This pin is the vertical axle of a 4 m jib. It must slide in from above through finished bearings. Heights are from the upper plate's top face, downward negative.

- Upper plate: 25 mm thick, bore 55 mm, four M5 threads on a 34 mm radius.
- Two taper roller bearings, bore 45 mm: the upper cone's back at −38, the lower cone's at −397.
- Upper seal: for a 55 mm shaft, its lip at −30.5.
- Lower plate: 20 mm thick, bore 55 mm, its top at −410.
- Below, a cap with a 45 mm bore draws the cones together with three M8 screws on an 11 mm radius. Its sleeve fills the lower plate's bore round the pin and bears on the lower cone. Its shim meets the pin's end at −431.
- On top, a 20 mm spigot is let in 5 mm and held by a central M8 screw.
- Loads: moment 7.1 kNm, hanging weight 2.6 kN.
- 150 a year, for indoor use.

The pin enters from above, so the diameters only step down: an 80 mm head, a 54.94 mm collar and a 44.98 mm journal. The collar does three jobs. It fills the plate's bore, carries the seal's lip, and its shoulder at −38 bears on the upper cone. Its last 5 mm taper to 51 mm so that it enters the seal without cutting it.

The plates' middles lie 407.5 mm apart and react with 7.1 / 0.4075 = 17.4 kN. At the upper bearing's middle, 35.5 mm away, the journal sees 618 Nm, or 69 MPa. Heat-treated 42CrMo4 takes that easily. The pin is turned and then ground, since both cones must slide on.

The head is 6 mm thick and carries the jib's weight. Its four M5 screws are countersunk, which leaves the top flat. The central M8 thread also takes a lifting eye.

The model, in build123d:

```python
"""Shoulder pin."""

import math
from types import SimpleNamespace
from build123d import *

COLUMN_TOP = 2135
FLANGE_T = 20
HEAD_Z = COLUMN_TOP + FLANGE_T
HEAD_FLOOR = HEAD_Z + FLANGE_T
HEAD_H = 385
HEAD_TOP_T = 25
SHOULDER_X = 385
INNER_L = 2050
SHOULDER_POSE, ELBOW_POSE = 132.5, 149
INNER_H = 180
INNER_TOP = 2555
INNER_BOTTOM = INNER_TOP - INNER_H
FORK_T = 25
SPACER_H = 40
TAPER = SimpleNamespace(bore=45, od=75, wide=20, cup=15.5)  # taper roller bearing 32009: 80 kN static, against 20 kN at the shoulder
POST_D = 90
POST_GAP = 3
SEAL_W, SEAL_GAP, PIN_COLLAR, PIN_FIT, JOURNAL_FIT = 8, 2, 55, 0.06, 0.02
SEAL_LEAD_D, SEAL_LEAD_L = 51, 5  # the seals' lips face outward, so air and old grease pass out under them; pin and cap enter them on this cone
PIN_HEAD_D, PIN_HEAD_T, PIN_SCREW_R, PIN_RECESS = 80, 6, 34, 5
PIVOT_CAP_GAP = 2
PIVOT_SCREW_R = 11
SHIM_T = 1
CONE_BACK = SEAL_W + SEAL_GAP  # from the end of the post, the jib's upright tube that holds both bearings
SHOULDER = SimpleNamespace(low=HEAD_Z, floor=HEAD_FLOOR, roof=HEAD_FLOOR + HEAD_H, high=HEAD_FLOOR + HEAD_H + HEAD_TOP_T)  # the faces of the two plates
ELBOW = SimpleNamespace(low=INNER_BOTTOM - SPACER_H - FORK_T, floor=INNER_BOTTOM - SPACER_H, roof=INNER_TOP, high=INNER_TOP + FORK_T)
for pivot in (SHOULDER, ELBOW):
    pivot.foot, pivot.post_l = pivot.floor + POST_GAP, pivot.roof - pivot.floor - 2 * POST_GAP
    pivot.cap = pivot.low - PIVOT_CAP_GAP  # the level of the cap's floor
TRACK_D = POST_D - 1
DRAG_AXIS = 30
FAIRLEAD_PIN = 20
PITCH = {3: 0.5, 4: 0.7, 5: 0.8, 6: 1, 8: 1.25, 12: 1.75, 16: 2}  # metric coarse
CLEAR = {3: 3.4, 4: 4.5, 5: 5.5, 6: 6.6, 8: 9, 12: 13.5}  # clearance holes
DOWN = (Align.CENTER, Align.CENTER, Align.MAX)
X, Y, Z = Vector(1, 0, 0), Vector(0, 1, 0), Vector(0, 0, 1)


def at(x, y, z, up=Z, along=None):
    """A place whose z axis points up, and whose x axis points along."""
    return Location(Plane(origin=(x, y, z), x_dir=along, z_dir=up))


def polar(r, angle, centre=(0, 0)):
    return centre[0] + r * math.cos(math.radians(angle)), centre[1] + r * math.sin(math.radians(angle))


def outline(points, plane=Plane.XY):
    """A sketch through corners (x, y); a third number rounds the corner or, if negative, chamfers it."""
    area = sum(a[0] * b[1] - b[0] * a[1] for a, b in zip(points, [*points[1:], points[0]]))
    with BuildSketch(plane) as sketch:
        Polygon(*[p[:2] for p in (points if area > 0 else points[::-1])], align=None)
        for x, y, size in [p for p in points if len(p) > 2 and p[2]]:
            corner = sketch.vertices().sort_by_distance((x, y, 0))[0]
            fillet(corner, size) if size > 0 else chamfer(corner, -size)
    return sketch.sketch


def section(*points):
    """Half the section of a round piece, as (diameter, z) corners."""
    return outline([(p[0] / 2, *p[1:]) for p in points], Plane.XZ)


def holes(places, d, depth, z=0):
    """Holes downward from each place; a place may be (x, y) on the level z."""
    with Locations(*[p if isinstance(p, Location) else (*p, z) for p in places]):
        Cylinder(d / 2, depth, align=DOWN, mode=Mode.SUBTRACT)


def blind_threads(places, d, depth, z=0):
    """Blind tapped holes: the thread, and the core hole two pitches deeper."""
    holes(places, d, depth, z)
    holes(places, round(d - PITCH[d] + 0.01, 1), depth + 2 * PITCH[d], z)


def countersinks(places, d, depth, z=0):
    """Clearance holes for ISO 10642 screws."""
    holes(places, CLEAR[d], depth, z)
    with Locations(*[p if isinstance(p, Location) else (*p, z) for p in places]):
        Cone(d / 2, 1.12 * d, 0.62 * d, align=DOWN, mode=Mode.SUBTRACT)


PIN_SCREWS = [polar(PIN_SCREW_R, a) for a in (45, 135, 225, 315)]
PIVOT_SCREWS = [polar(PIVOT_SCREW_R, a) for a in (0, 120, 240)]
SHOULDER.frame = Pos(SHOULDER_X, 0, 0)
ARM = SHOULDER.frame * Rot(0, 0, SHOULDER_POSE)
ELBOW.frame = ARM * Pos(INNER_L, 0, 0)
FOREARM = ELBOW.frame * Rot(0, 0, ELBOW_POSE)
FLIP = Rot(180, 0, 0)
for pivot, link, pose, nipple in ((SHOULDER, ARM, SHOULDER_POSE, 90), (ELBOW, FOREARM, ELBOW_POSE, 0)):
    pivot.post = link * Pos(0, 0, pivot.foot) * Rot(0, 0, nipple)
    pivot.ends = [pivot.post * FLIP, pivot.post * Pos(0, 0, pivot.post_l)]  # facing out of the post
    pivot.pin, pivot.under = pivot.frame * Pos(0, 0, pivot.high), pivot.frame * Pos(0, 0, pivot.cap)
    pivot.fairlead = pivot.pin * Pos(0, 0, PIN_HEAD_T) * Rot(0, 0, pose / 2)
    pivot.drag = pivot.frame * at(-TRACK_D / 2, 0, pivot.floor + DRAG_AXIS, X, Y)  # where the brake's pad meets the post
pivot = SHOULDER

collar, journal = PIN_COLLAR - PIN_FIT, TAPER.bore - JOURNAL_FIT
cone, end = pivot.roof - POST_GAP - CONE_BACK - pivot.high, pivot.cap + SHIM_T - pivot.high
with BuildPart() as pin:
    revolve(section((0, end), (journal, end, -1), (journal, cone), (SEAL_LEAD_D, cone), (collar, cone + SEAL_LEAD_L), (collar, 0),
                    (PIN_HEAD_D, 0, -0.5), (PIN_HEAD_D, PIN_HEAD_T, -0.5), (FAIRLEAD_PIN, PIN_HEAD_T, -0.5), (FAIRLEAD_PIN, PIN_HEAD_T - PIN_RECESS), (0, PIN_HEAD_T - PIN_RECESS)), Axis.Z)
    blind_threads([(0, 0)], 8, 16, PIN_HEAD_T - PIN_RECESS)  # for the spigot's screw, and for a lifting eye
    countersinks(PIN_SCREWS, 5, PIN_HEAD_T, PIN_HEAD_T)
    blind_threads([at(x, y, end, -Z) for x, y in PIVOT_SCREWS], 8, 22)

result = pin.part
```
